The white tank of a disinfection robot has an upright slot in its front wall, and the operator reads the liquid level through it. The slot needs a permanent, leakproof, see-through closure.

- Slot: 17 × 123 overall with round ends, through a wall 3.5 thick.
- The outer face must be flush with the wall.
- It is fitted from inside, before the tank's floor goes in.
- Liquid inside stands up to 150 mm above the slot's lower end, a pressure of 1.5 kPa.
- Water-based disinfectant, hypochlorous up to 200 ppm; room temperature; wiped from outside.
- The wall is ABS.

We make 1,000 tanks a year, with one slot each.

The liquid pushes outward, so the closure should be pressed onto its joint and not off it. I give it a flange inside the tank, 25 by 131 and 1.5 thick, which laps the wall by 4 all round. The pressure on it is only 0.0015 × 25 × 131 = 5 N.

A plug stands on the flange and fills the slot flush with the outside, with 0.15 to 0.2 of room a side. It would be 5 mm of solid plastic with the flange, slow to cool and prone to sink marks in the very face people look through. So I hollow it from behind, to a pane 1.8 thick with walls of about the same. The liquid stands right behind the pane, where its level is easy to see.

It is moulded in tinted copolyester, which is tough and can be cemented to ABS. All sides have 1 degree of draft.

The model, in CadQuery:

```python
"""Level window, drawn lying flat: the origin is the slot's centre in the wall's outer face, +Z points out of the tank and +Y up the wall."""

import cadquery as cq

DRAFT = 1
SEAM = 0.3  # the plug is this much smaller than the slot at the flange, 0.15 a side
TANK_WALL = 3.5
WINDOW_W = 17
WINDOW_H = 123


def slot(grow, z0, z1):
    return (
        cq.Workplane("XY", origin=(0, 0, z0))
        .slot2D(WINDOW_H + grow, WINDOW_W + grow, 90)
        .extrude(z1 - z0, taper=DRAFT)
    )


flange = slot(8, -TANK_WALL - 1.5, -TANK_WALL)
plug = slot(-SEAM, -TANK_WALL, 0)
pocket = slot(-4, -TANK_WALL - 1.5, -1.8)

result = flange.union(plug).cut(pocket)
```
